A drone's speed controller is shut in a plastic pod and must lose its heat downward, through the pod's cover.

Heights count down from the underside of the circuit board.
- A soft thermal pad, 42 mm across and 1.5 mm thick, lies against the board. It should be squeezed by 0.4 mm.
- The cover's floor lies between 3.9 and 5.9 mm down and has a round opening of 47 mm. Inside, it is flat out to a radius of 25.6 mm and rises from there.
- Four screw bosses, 6.2 mm across, stand inside the cover on a radius of 29 mm.
- The part goes in from inside the cover and must not drop out through the opening.
- On two of the six arms, its outer face rests on a 12 mm rubber buffer when the arm is folded. The buffer's centre then lies about 17 mm from the centre of the face.
- Open air, rotor downwash; 1,800 a year.

Heat has to cross the cover in a short, solid path, so this is a plug of aluminium, 4.8 mm high. It is round throughout and is turned in two chuckings.

The upper land is 42 mm across, the size of the pad, and ends 1.1 mm below the board: the 1.5 mm pad less its squeeze. Below it, a flange 50.4 mm across and 1 mm thick lies on the cover's floor. The flange keeps the plug from falling through, and the pad's pressure holds it down. It can't be much wider, because the floor begins to rise at a radius of 25.6 mm, just short of the screw bosses.

The lower part is 46.8 mm across, 0.1 mm clear all round in the opening, and ends flush with the cover. Its whole face lies in the downwash and is flat where the buffer meets it. The shallow recess at the centre, 14 mm across and 0.8 mm deep, lies clear of the buffer.

The part in build123d (millimetres):

```python
"""Heat spreader. z points up; the underside of the circuit board lies at ESC_Z, 10.1 below the origin."""

from build123d import *

POD_BOTTOM = -16
ESC_Z = -10.1
SPREADER_D = 47
PAD_D = 42
PAD_T = 1.5
PAD_SQUEEZE = 0.4


def outline(points, plane=Plane.XY):
    """A closed sketch through (x, y) or (x, y, corner radius)."""
    with BuildSketch(plane) as sketch:
        with BuildLine():
            Polyline(*[p[:2] for p in points], close=True)
        make_face()
        for p in points:
            if len(p) > 2 and p[2]:
                fillet(sketch.vertices().sort_by_distance((p[0], p[1], 0))[0], p[2])
    return sketch.sketch


SPREADER = [(0, POD_BOTTOM + 0.8), (6, POD_BOTTOM + 0.8), (7, POD_BOTTOM), (SPREADER_D / 2 - 0.4, POD_BOTTOM), (SPREADER_D / 2 - 0.1, POD_BOTTOM + 0.3), (SPREADER_D / 2 - 0.1, -14),
            (25.2, -14), (25.2, -13), (PAD_D / 2, -13), (PAD_D / 2, ESC_Z - PAD_T + PAD_SQUEEZE), (0, ESC_Z - PAD_T + PAD_SQUEEZE)]
points = SPREADER

with BuildPart() as body:
    revolve(outline(points, Plane.XZ), Axis.Z)

result = body.part
```
